Two gear pockets in a reducer's output face need a lid, and this is the stiff core of it, with a rubber edge moulded on afterwards. The lid's seat is a waisted recess 3.5 mm deep: two arcs of radius 27.5 centred 36 mm either side of the middle, joined by hollow arcs of radius 36; shaft ends turn 0.5 mm below its floor, and a flat link covers the face above. Grease presses from below at up to 0.5 bar, and 1,500 lids are made a year.

The core has to stay flat between turning shafts and the link, so it is metal, with rubber only where it seals. I cut it from 2 mm sheet of 430 stainless steel. A laser follows the waisted outline without a blanking tool, and the bare upper face does not rust.

The outline lies 1.5 mm inside the seat all round, which leaves the rubber an even edge to be squeezed. With 2 mm of steel in a 3.5 mm recess, there is room for a rubber layer below and a gap under the link. The plate has no holes or bends, so nothing else needs sealing. Tumbling takes off the burrs before moulding.

CAD program (OpenSCAD, mm):

```openscad
// Cap plate.

$fn = 96;

CAP_R = 27.5;
CAP_WAIST_R = 36;
CAP_PLATE_T = 2;
CAP_SKIN = 1;
CAP_RIM = 1.5;
MODULE = 1.5;
PINION_TEETH = 16;
PLANET_TEETH = 32;
CRANK_R = MODULE * (PINION_TEETH + PLANET_TEETH) / 2;

function polar(radius, angle) = radius * [cos(angle), sin(angle)];

// Points along an arc, without its end point, where the next arc starts.
function arc(centre, radius, from, to) =
    let (steps = 2 * ceil($fn * abs(to - from) / 720))
    [for (i = [0 : steps - 1]) centre + polar(radius, from + (to - from) * i / steps)];

// The waisted outline of the centre cap's seat, grown all round.
module cap_outline(grow = 0) {
    waist = sqrt(pow(CAP_R + CAP_WAIST_R, 2) - pow(CRANK_R, 2));
    a = atan2(waist, -CRANK_R);
    polygon(concat(
        arc([CRANK_R, 0], CAP_R + grow, -a, a),
        arc([0, waist], CAP_WAIST_R - grow, a - 180, -a),
        arc([-CRANK_R, 0], CAP_R + grow, 180 - a, 180 + a),
        arc([0, -waist], CAP_WAIST_R - grow, a, 180 - a)
    ));
}

translate([0, 0, CAP_SKIN])
    linear_extrude(CAP_PLATE_T)
        cap_outline(-CAP_RIM);
```
